- Case of a drone's removable battery, 1.33 kg in all; 100 a year.
- Datum: centre of the lower front edge; x left, y aft, z up.
- Cell block: 73.4 wide over its leads, 67.3 high, and 134 long from y 11 over its two cell holders, 2 mm sheets at x ±27. The cells themselves end at y 144.1. It is lowered in ready-wired, and a flat lid follows.
- Bay: 76.8 wide, floor at z 0. Grooves 3.4 high reach x ±39.8, at z 59.2 (left) and 63.2 (right), and end at y 143.
- Connector: 30 wide, in the front face from z 57.2 upward.
- Charge gauge behind the front face at z 30.2: lamps at x −11, −7, −3 and 1; key at x 9.
- Foam pads push on the front with 27 N. A latch hook, 20 wide and 2.5 high, holds the lower rear edge at y 156.
- It is pulled out by hand from behind, and sometimes dropped in the grass.

The cell block fills the bay almost completely, so the walls can be only 1.2 mm: 76 − 2.4 leaves 73.6 mm for 73.4 mm of cells and leads. Sintered PA12 is tough at that thickness and needs no mould for 100 a year. The case is open on top, so the tested block goes in as one.

The pack stands on the bay's floor, and a rail on each side, 1.6 × 3 mm, guides it. The two lie 4 mm apart in height, so the pack can't go in back to front. Their front ends taper to find the grooves.

The rear face has a finger well, 36 × 26 mm and 10 mm deep, with an 8 mm high pocket behind a 2 mm lip to pull by. It lies behind the cells, which costs about 10 mm of length. Below it, the hook's seat is raked 5°, so the pads' push draws the hook in.

A notch in the front wall lets the connector drop in from above, and small stops on the floor locate the block.

The model, in FreeCAD:

```python
"""Battery case, in the aircraft's coordinates: the brief's datum lies at (0, -21, 109.3), and the axes point the same way."""

import math
import FreeCAD as App
import Part
from FreeCAD import Vector

FLOOR_Z = 180.5
CELL_Y = 57
PACK_W, PACK_Y, PACK_Z, PACK_WALL, LID_T = 76, (-21, 135), (109.3, FLOOR_Z - 1.1), 1.2, 1.2
HOLDER, HOLDER_X = (134, 67.3, 2), 27
CELL_Z = PACK_Z[0] + PACK_WALL + HOLDER[1] / 2
BMS_Z = 139.5
WELL, WELL_DEPTH, WELL_LIP = (36, 26), 10, (2, 8)  # the finger well, and the lip that the fingers hook behind
PLUG_SIZE = (30, 10, 13)
FLOAT_FLANGE = 1
PLUG_Z = FLOOR_Z - FLOAT_FLANGE - PLUG_SIZE[2]
GAUGE_LAMPS = (-11, -7, -3, 1)
GAUGE_KEY = 9
PAD = (12, 25, 8)
PAD_SQUEEZE = 2
BAY_Y = (PACK_Y[0] - PAD[2] + PAD_SQUEEZE, 122)
GUIDE_Z = {1: 168.5, -1: 172.5}
GUIDE = (1.6, 3)
LATCH_W = 20
LATCH_HOOK = 2.5
LATCH_RAKE = 5


def block(x, y, z):
    """A box between the limits x, y and z; one number is a centred width."""
    spans = [v if isinstance(v, tuple) else (-v / 2, v / 2) for v in (x, y, z)]
    return Part.makeBox(*(s[1] - s[0] for s in spans), Vector(*(s[0] for s in spans)))


def both_sides(half):
    return [*half, *[(-x, y) for x, y in reversed(half)]]


def outline(points):
    """A closed polygon through the points."""
    return Part.makePolygon([*points, points[0]])


def guide_section(side, y, out, more):
    """Across the battery's rail on that side: wider by out and higher by more on each face."""
    z, half, inner = GUIDE_Z[side], GUIDE[1] / 2 + more, PACK_W / 2 - 0.5
    edge = PACK_W / 2 + GUIDE[0] + out
    return outline([
        Vector(side * inner, y, z - half),
        Vector(side * edge, y, z - half),
        Vector(side * edge, y, z + half),
        Vector(side * inner, y, z + half),
    ])


def pack_plan(z, inset):
    half = PACK_W / 2
    points = both_sides([(half, PACK_Y[0]), (half, PACK_Y[1] - 7), (half - 8, PACK_Y[1])])
    plan = Part.Face(outline([Vector(x, y, z) for x, y in points]))
    return plan.makeOffset2D(-inset, 2) if inset else plan


def latch_face(z):
    """Where hook and pack meet at that height; it is raked, so that the pads' push draws the hook in."""
    return PACK_Y[1] - (z - PACK_Z[0]) * math.tan(math.radians(LATCH_RAKE)), z


floor, top, (front, rear) = PACK_Z[0] + PACK_WALL, PACK_Z[1] - LID_T, PACK_Y
well = (CELL_Z - WELL[1] / 2, CELL_Z + WELL[1] / 2)

case = pack_plan(PACK_Z[0], 0).extrude(Vector(0, 0, top - PACK_Z[0]))
# the front face's bottom and upright edges
front_edges = [e for e in case.Edges if abs(e.CenterOfMass.y - front) < 0.01 and e.CenterOfMass.z < top - 0.01]
case = case.makeChamfer(0.8, front_edges)
rails = [
    Part.makeLoft([
        guide_section(side, front + 1, -1.2, -0.8),
        guide_section(side, front + 6, 0, 0),
        guide_section(side, BAY_Y[1], 0, 0),
    ], True, True)
    for side in GUIDE_Z
]
case = case.multiFuse(rails).removeSplitter()
case = case.cut(pack_plan(floor, PACK_WALL).extrude(Vector(0, 0, top - floor)))

# a finger well in the rear face, with a lip to pull by, and the hook's seat
case = case.fuse(block(
    WELL[0] + 2 * PACK_WALL,
    (rear - WELL_DEPTH - PACK_WALL, rear),
    (well[0] - PACK_WALL, well[1] + WELL_LIP[1] + PACK_WALL),
)).removeSplitter()
case = case.cut(block(WELL[0], (rear - WELL_DEPTH, rear), well))
case = case.cut(block(WELL[0], (rear - WELL_DEPTH, rear - WELL_LIP[0]), (well[1], well[1] + WELL_LIP[1])))
seat = PACK_Z[0] + LATCH_HOOK + 0.4
seat_points = [latch_face(PACK_Z[0]), latch_face(seat), (rear, seat)]
seat_face = Part.Face(outline([Vector(-LATCH_W / 2 - 1, y, z) for y, z in seat_points]))
case = case.cut(seat_face.extrude(Vector(LATCH_W + 2, 0, 0)))

# stops for the cell holders, a notch into which the socket drops, and holes for the gauge's lamps and key
stops = []
for s in (1, -1):
    y = CELL_Y + s * (HOLDER[0] / 2 + 0.8)
    for x in (HOLDER_X, -HOLDER_X):
        stops.append(block((x - 3, x + 3), (y - 0.6, y + 0.6), (floor, floor + 5)))
case = case.multiFuse(stops).removeSplitter()
case = case.cut(block(PLUG_SIZE[0] + 0.3, (front, front + 2), (PLUG_Z, top)))
for x, d in (*[(x, 2.5) for x in GAUGE_LAMPS], (GAUGE_KEY, 7)):
    case = case.cut(Part.makeCylinder(d / 2, PACK_WALL, Vector(x, front, BMS_Z), Vector(0, 1, 0)))

result = case.removeSplitter()
Part.show(result)
```
